The rod joins a gripper's piston to the crosshead that works its jaws. Heights are from the rod's lower end.

- Piston: locates the lower end in a pilot 9.88 mm wide and 2 mm deep. An M4 screw from below reaches 8.1 mm into the rod.
- Bush and O-ring: 10 mm bore. The rod slides 19 mm through them and must not press sideways on the bush.
- Crosshead: 11 mm bore from height 32.3 to 38.3, then a recess 14.4 mm wide and 1.4 mm deep. It must not shift in either direction. Two bronze shoes on its pins run in the body's guideways with 0.025 mm of play and take the side load.
- The top strikes an opening stop, and must stand proud of the crosshead to do so. The stop's M5 spindle then reaches 16.5 mm below the rod's top.
- Loads at 8 bar: 453 N pulling down, 514 N pushing up, and 5.9 N m of bending when one jaw touches first.
- The rod enters crosshead and bush from above.
- -28 to 80 °C; 300 a year.

The seal needs a hard, smooth surface, so the rod is turned from pre-hardened 42CrMo4 and ground. At 9.85 mm it has 0.15 mm of clearance in the bush, enough to keep stray side load off it.

A 14 mm head sits in the crosshead's recess and pulls the crosshead down directly. Pushing up goes through a press fit, estimated to hold at least 1.6 kN: the seat under the head is 11.05 mm in the 11 mm bore. A 30° taper leads into it, and a 0.9 mm relief under the head lets the grinding wheel run out.

The head is 1.5 mm thick in a 1.4 mm recess, so it stands 0.1 mm proud and meets the stop before the crosshead does.

From the top, a 6 mm hole 17.5 mm deep swallows the stop's spindle with 1 mm to spare. The tube left round it bends at 5,900 / 81 = 73 MPa.

The part in CadQuery (millimetres):

```python
"""Piston rod."""

import math
import cadquery as cq

EDGE = 0.3
DRILL_POINT = 118
TAP_DRILL = {3: 2.5, 4: 3.3, 5: 4.2}
TAP_ROOM = 1.5  # drilled depth under a thread
LEAD_ANGLE = 30  # lead-ins that a seal or a press fit passes
BUSH_BORE = 10
PISTON_SCREW = 4
ROD_D = BUSH_BORE - 0.15  # runs clear in the bush: the shoes take the side load
ROD_L, ROD_LEAD, ROD_THREAD_DEPTH = 38.3, 0.4, 10.5  # length to the head
ROD_HEAD_D, ROD_HEAD_T = 14, 1.5
ROD_HOLLOW_D, ROD_HOLLOW_DEPTH = 6, 17.5  # the rod rises over the end of the stop screw
ROD_RELIEF_D, ROD_RELIEF_W = 10.6, 0.9  # lets the grinding wheel run out under the head
CROSSHEAD_BORE = 11
HEAD_SEAT_DEPTH = ROD_HEAD_T - 0.1
ROD_SEAT_D = CROSSHEAD_BORE + 0.05  # ground for a heavy press fit, which carries the opening force
EYE_R = 3.7  # half the crosshead's height, and the radius of its round ends


def tan(degrees):
    return math.tan(math.radians(degrees))


def lead(d0, d1):
    """Length of the lead-in between two diameters."""
    return abs(d1 - d0) / 2 / tan(LEAD_ANGLE)


ROD_SEAT_Z = ROD_L + HEAD_SEAT_DEPTH - 2 * EYE_R
ROD_TAPER_Z = ROD_SEAT_Z - lead(ROD_D, ROD_SEAT_D)


def hole(*steps):
    """What a hole takes away, down from z = 0: steps (diameter, depth), a chamfered mouth, and the drill's point."""
    profile, top = [(0, 0), (steps[0][0] / 2 + EDGE, 0)], EDGE
    for d, depth in steps:
        profile += [(d / 2, -top), (d / 2, -depth)]
        top = depth
    profile.append((0, -top - steps[-1][0] / 2 / tan(DRILL_POINT / 2)))
    return cq.Workplane("XZ").polyline(profile).close().revolve(360, (0, 0, 0), (0, 1, 0))


def tapped(d, depth):
    """A blind tapped hole with its tap drill."""
    return hole((d, depth), (TAP_DRILL[d], depth + TAP_ROOM))


rod = (
    cq.Workplane("XZ")
    .polyline([
        (0, 0), (ROD_D / 2 - ROD_LEAD, 0), (ROD_D / 2, ROD_LEAD / tan(LEAD_ANGLE)), (ROD_D / 2, ROD_TAPER_Z),
        (ROD_SEAT_D / 2, ROD_SEAT_Z), (ROD_SEAT_D / 2, ROD_L - ROD_RELIEF_W),
        (ROD_RELIEF_D / 2, ROD_L - ROD_RELIEF_W), (ROD_RELIEF_D / 2, ROD_L), (ROD_HEAD_D / 2, ROD_L),
        (ROD_HEAD_D / 2, ROD_L + ROD_HEAD_T), (0, ROD_L + ROD_HEAD_T)])
    .close()
    .revolve(360, (0, 0, 0), (0, 1, 0))
    .edges("%CIRCLE")
    .edges(cq.selectors.RadiusNthSelector(-1))  # both rims of the head
    .chamfer(EDGE)
    .cut(tapped(PISTON_SCREW, ROD_THREAD_DEPTH).rotate((0, 0, 0), (1, 0, 0), 180))
    .cut(hole((ROD_HOLLOW_D, ROD_HOLLOW_DEPTH)).translate((0, 0, ROD_L + ROD_HEAD_T)))
)

result = rod
```
